This part carries a 0.3 mm woven PP mesh across the whole hull of a pool cleaner, between the dirt below and the pump above; the owner lifts it out by hand to rinse it. Heights are from the pool floor, positions from the pump's axis, y to the tail. It rests in a rebate at z 67 that follows the hull from y −162.6 to 134.6, up to ±128 mm wide but only ±104.6 between y −70 and 74. The cover's lip comes down to z 69. A sealed motor housing lies above with its underside at z 66, and its round cup, 46.5 mm across, hangs down on the axis to z 28.5. With the screw bosses along its sides the housing spans x ±51 and y −139 to 29; one more boss, 11 mm across at x 0, y 52, comes down to z 74 and is joined to it by a web. Ribs of the cover leave room up to z 86. Below, the tray's wheel wells reach z 60.5, and round the axis the tray leaves a free radius of 27 mm from z 34 down to z 20.2, and more above. A clogged mesh sees 0.03 bar from below. Yearly need: 100,000.

PP is the choice because the mesh is PP and welds to it, and because it stands chlorine. The frame is injection moulded.

A 1.8 mm flange lies in the rebate with 0.8 mm of play a side and 0.2 mm under the cover's lip. From it the frame drops to a 3 mm deck at z 61.5 to 64.5. Windows of 39 mm on a 42 mm pitch leave 3 mm bars. With the mesh clogged, each window pulls about 4.6 N onto them, so ribs 13 mm high stand on most of the bars. They are cut away round the motor housing, which backs the bars there after 1.5 mm.

The mesh goes underneath: suction presses it onto the bars, and the dirty side stays smooth to rinse. A closed cup, 54 mm across at the deck, surrounds the motor's. Two tabs rise to z 84 as finger grips.

The part in FreeCAD (millimetres):

```python
"""Filter frame. The mesh lies under its bars, so that the suction presses it on and the dirty side is smooth."""

import FreeCAD as App
import Part
from FreeCAD import Vector
from math import radians, tan

DRAFT = 0.6
OUTLINE = [(0, -164), (25, -162), (50, -156), (72, -146), (93, -133), (109, -119), (120, -102), (126, -85), (130, -68), (134, -33),
           (135.5, 2), (134, 37), (130, 72), (125, 89), (119, 102), (109, 114), (92, 124), (65, 131), (33, 135), (0, 136)]
LIP, REBATE = (1.9, 3.4, 69), (1.4, 67)  # cover's lip: two insets and its foot; tray's rebate: inset and floor
BAY_X, BAY_Y, BAY_HALF = 106, 2, 70.8  # the latches' bays
FILTER_Z = (61.5, 64.5)
FILTER_CUP_R = 27
FILTER_CUP_Z = 24
FILTER_PITCH = 42
FILTER_PLAY, FILTER_RIB, GRIP_Y, GRIP_Z = 0.8, 13, (-37, -5), 84
POD, POD_CORNER = [(-19, -129), (19, -129), (39.5, -103), (39.5, -10), (16, 27), (-16, 27), (-39.5, -10), (-39.5, -103)], 12
POD_SEAM = 74
DUCT_SCREWS = [(-45.5, -26), (45.5, -26), (0, 52)]


def flipped(shape):
    return shape.mirror(Vector(0, 0, 0), Vector(1, 0, 0))


def paired(*shapes):
    """Shapes on the right, and their mirror images on the left."""
    return [*shapes, *map(flipped, shapes)]


def moved_in(points, inset):
    """Points of an anticlockwise closed curve, each moved to its left."""
    curve = Part.BSplineCurve()
    curve.interpolate(Points=points, PeriodicFlag=True)
    return [p + Vector(0, 0, 1).cross(curve.tangent(u)[0]) * inset for p, u in zip(points, curve.getKnots())]


def polygon(points, z=0, r=0, inset=0):
    """The wire of an anticlockwise polygon at height z with round corners."""
    points = [Vector(x, y, z) for x, y in points]
    corners, arcs = [], []
    for a, b, c in zip(points[-1:] + points[:-1], points, points[1:] + points[:1]):
        m, n = (Vector(0, 0, 1).cross(q - p).normalize() for p, q in ((a, b), (b, c)))
        middle = (m + n) * (1 / (1 + m.dot(n)))
        corners.append(b + middle * inset)
        if r > max(inset, 0):
            centre, radius = b + middle * r, r - inset
            arcs.append((centre - m * radius, centre - (m + n).normalize() * radius, centre - n * radius))
    if not arcs:
        return Part.makePolygon(corners + corners[:1])
    edges = []
    for arc, following in zip(arcs, arcs[1:] + arcs[:1]):
        edges.append(Part.Arc(*arc).toShape())
        edges.append(Part.LineSegment(arc[2], following[0]).toShape())
    return Part.Wire(edges)


def drawn(points, z0, z1, r=0, draft=DRAFT, inset=0):
    """A polygon drawn from z0 to z1, narrowing by its draft."""
    lean = abs(z1 - z0) * tan(radians(draft))
    wire = polygon(points, z0, r, inset)
    if not draft:
        return Part.Face(wire).extrude(Vector(0, 0, z1 - z0))
    return Part.makeLoft([wire, polygon(points, z1, r, inset + lean)], True, True)


def block(x0, x1, y0, y1, z0, z1, r=0, draft=DRAFT, inset=0):
    return drawn([(x0, y0), (x1, y0), (x1, y1), (x0, y1)], z0, z1, r, draft, inset)


def pins(places, d, z0, z1, draft=DRAFT):
    """Round bosses or holes, d across at z0, narrowing towards z1."""
    high = abs(z1 - z0)
    return [Part.makeCone(d / 2, d / 2 - high * tan(radians(draft)), high, Vector(x, y, z0), Vector(0, 0, 1 if z1 > z0 else -1))
            for x, y in places]


ORIGIN = [(0, 0)]


def hull_line(inset, z):
    ring = OUTLINE[10:] + [(-x, y) for x, y in OUTLINE[-2:0:-1]] + OUTLINE[:10]
    ring = [Vector(x, y, 0) for x, y in ring]
    marks = [0.0]
    for a, b in zip(ring, ring[1:] + ring[:1]):
        marks.append(marks[-1] + (a - b).Length)
    curve = Part.BSplineCurve()
    curve.interpolate(Points=[p + Vector(0, 0, z) for p in moved_in(ring, inset)], PeriodicFlag=True, Parameters=marks)
    return Part.Wire([curve.toShape()])


def bays(z0, z1, inset=0, draft=DRAFT):
    bay = block(BAY_X, 160, BAY_Y - BAY_HALF, BAY_Y + BAY_HALF, z0, z1, 5, draft, -inset)
    return paired(bay)


def chamber(inset, z0, z1, draft=0):
    """The outline less the latches' bays, drawn from z0 to z1."""
    lean = abs(z1 - z0) * tan(radians(draft))
    solid = Part.makeLoft([hull_line(inset, z0), hull_line(inset + lean, z1)], True, True)
    past = 1 if z1 > z0 else -1
    return solid.cut(bays(z0 - past, z1 + past, inset - tan(radians(draft)), -draft))


def pod_prism(inset, z0, z1, draft=DRAFT):
    return drawn(POD, z0, z1, POD_CORNER, draft, inset)


low, high = FILTER_Z
bars = [block(k * FILTER_PITCH - 1.2, k * FILTER_PITCH + 1.2, -170, 170, high, high + FILTER_RIB) for k in range(-2, 3)]
bars += [block(-140, 140, k * FILTER_PITCH - 1.2, k * FILTER_PITCH + 1.2, high, high + FILTER_RIB) for k in range(-2, 3)]
ribs = bars[0].multiFuse(bars[1:]).removeSplitter()
ribs = ribs.common(chamber(6.4, high - 1, high + FILTER_RIB + 1, 6))
ribs = ribs.cut([pod_prism(-14, high + FILTER_RIB + 1, high - 1, 6),
                 block(-9, 9, 30, DUCT_SCREWS[2][1] + 9, high + FILTER_RIB + 1, POD_SEAM - 1.5, 0, 6)])
# two tabs to lift it by
grip = block(2 * FILTER_PITCH - 1.4, 2 * FILTER_PITCH + 1.4, *GRIP_Y, high, GRIP_Z)
grip = grip.makeFillet(6, [e for e in grip.Edges if e.CenterOfMass.z > GRIP_Z - 0.1 and e.Length < 3])
ribs = ribs.multiFuse(paired(grip)).removeSplitter()

windows = []
room = chamber(13, low - 2, high + 3)
hub = Part.makeCylinder(FILTER_CUP_R + 6, 7, Vector(0, 0, low - 2))
half = (FILTER_PITCH - 3) / 2
for i in range(6):
    for j in range(7):
        x, y = (i - 2.5) * FILTER_PITCH, (j - 3.5) * FILTER_PITCH
        window = block(x - half, x + half, y - half, y + half, low - 1, low + 4, 2, 0)
        windows += window.cut(hub).common(room).Solids

frame = chamber(REBATE[0] + FILTER_PLAY, REBATE[1], LIP[2] - 0.2)
frame = frame.fuse(chamber(5, REBATE[1], low, 6)).removeSplitter()
frame = frame.cut(chamber(6.8, LIP[2] + 1, high, 6))
frame = frame.cut([w for w in windows if w.Volume > 300])
# ribs on the clean side bear the suction; in the middle the motor housing backs the bars
frame = frame.fuse(ribs).removeSplitter()
frame = frame.multiFuse(pins(ORIGIN, 2 * FILTER_CUP_R, low, FILTER_CUP_Z, 2)).removeSplitter()
frame = frame.cut(pins(ORIGIN, 2 * FILTER_CUP_R - 3.8, high, FILTER_CUP_Z + 2, 2))

result = frame
Part.show(result)
```
